In the leg of a water-running robot a small gear motor pushes this rod to tilt the foot. The motor's threaded shaft turns but doesn't travel.

Distances in mm, down the leg from the motor's face:
- Motor shaft: M1.6 × 0.35, from 0 to 11.5.
- Tube round motor and rod: bore 6.0.
- Guide in the tube's end: top at 10.6; its bearing land, bore 2.5, lies from 11.9 to 13.0. Above the land an O-ring 2.5 × 0.8 wipes the rod.
- A 1 mm cross pin links the rod to the foot, and keeps it from turning. Its axis must travel from 26.9 to 36.4, with a firm stop at the far end.
- The foot's cheeks leave 3.2 between them for the rod.
- Load from a slap: up to 9.4 along the rod and, fully out, 4.5 across it at the pin, in newtons. The motor's thread should not carry the side load.
- Wet below the guide. 20 a year.

The rod itself becomes the nut: an M1.6 thread 11.8 deep in its upper end swallows the motor's shaft as it draws in. Fully out, 1.9 mm of thread still engages.

A collar at the top, 5.96 across and 1 thick, slides in the tube. It takes the side load together with the guide's land, and keeps it off the thread. It also meets the guide as the end stop.

Fully out, 4.5 N acts 23.4 beyond the guide. The section there is hollow, 2.46 outside and 1.6 inside, and is bent to about 88 MPa. Nylon would fail at that, and 7075 aluminium has ample reserve at little mass. Bare, it would pit in the wet, so the rod is anodised 0.01 thick and sealed, with the threaded hole plugged, before the pin is bonded. That adds 0.01 to the diameters and leaves 0.03 of play in guide and tube.

Stem and collar are turned from bar, and the thread is tapped first, while the bar is still thick. At over seven diameters it is too deep for a stock M1.6 tap, which has about 8 of thread and then a shank thicker than the hole. The shank must be ground down to 1.15 as far as 13.5 from the tip, and the tap backed out often to clear the chips; it can still break, and that costs the rod. The cross pin's hole lies 26.8 from the top, with 1.2 of rod beyond it, and is drilled 1.05 for bonding.

The part in build123d (millimetres):

```python
"""Ankle rod. z runs down the leg from its top. It is the lead screw's greased nut; its collar slides in the tube, and stops on the guide."""

from math import radians, tan
from build123d import *

UP = (Align.CENTER, Align.CENTER, Align.MIN)
FLIP = Rot(X=180)
PLAY = 0.04  # as turned; anodising takes 0.01 of it
SLIP = 0.05
LEAD_IN = 0.3
M16 = 1.6
M16_PITCH = 0.35
SHANK_L = 43
NOTCH = 3
ACTUATOR_L = 24.5
ROD_D = 2.5
ROD_OFFSET = 6.2
TUBE_BORE = 6
GUIDE_L = 2.4
ROD_COLLAR_D, COLLAR_T, NUT_L, NUT_HOLE_L = TUBE_BORE - PLAY, 1, 11.8, 12.9
ROD_TIP = 1.2
ROD_PIN_D = 1
GUIDE_TOP = NOTCH + ACTUATOR_L - GUIDE_L
SLOT_ANGLE = 38
ROD_REACH = ROD_OFFSET / tan(radians(SLOT_ANGLE))  # from the foot's hinge down the leg to the cross pin, fully out
ROD_L = SHANK_L + ROD_REACH - GUIDE_TOP + COLLAR_T

with BuildPart() as rod:
    Cylinder((ROD_D - PLAY) / 2, ROD_L + ROD_TIP, align=UP)
    chamfer(rod.edges().sort_by(Axis.Z)[-1], LEAD_IN)
    Cylinder(ROD_COLLAR_D / 2, COLLAR_T, align=UP)
    with Locations(FLIP):
        CounterBoreHole((M16 - M16_PITCH) / 2, M16 / 2, NUT_L, NUT_HOLE_L)
    with Locations(Plane.YZ * Pos(0, ROD_L)):
        Hole((ROD_PIN_D + SLIP) / 2)

result = rod.part
```
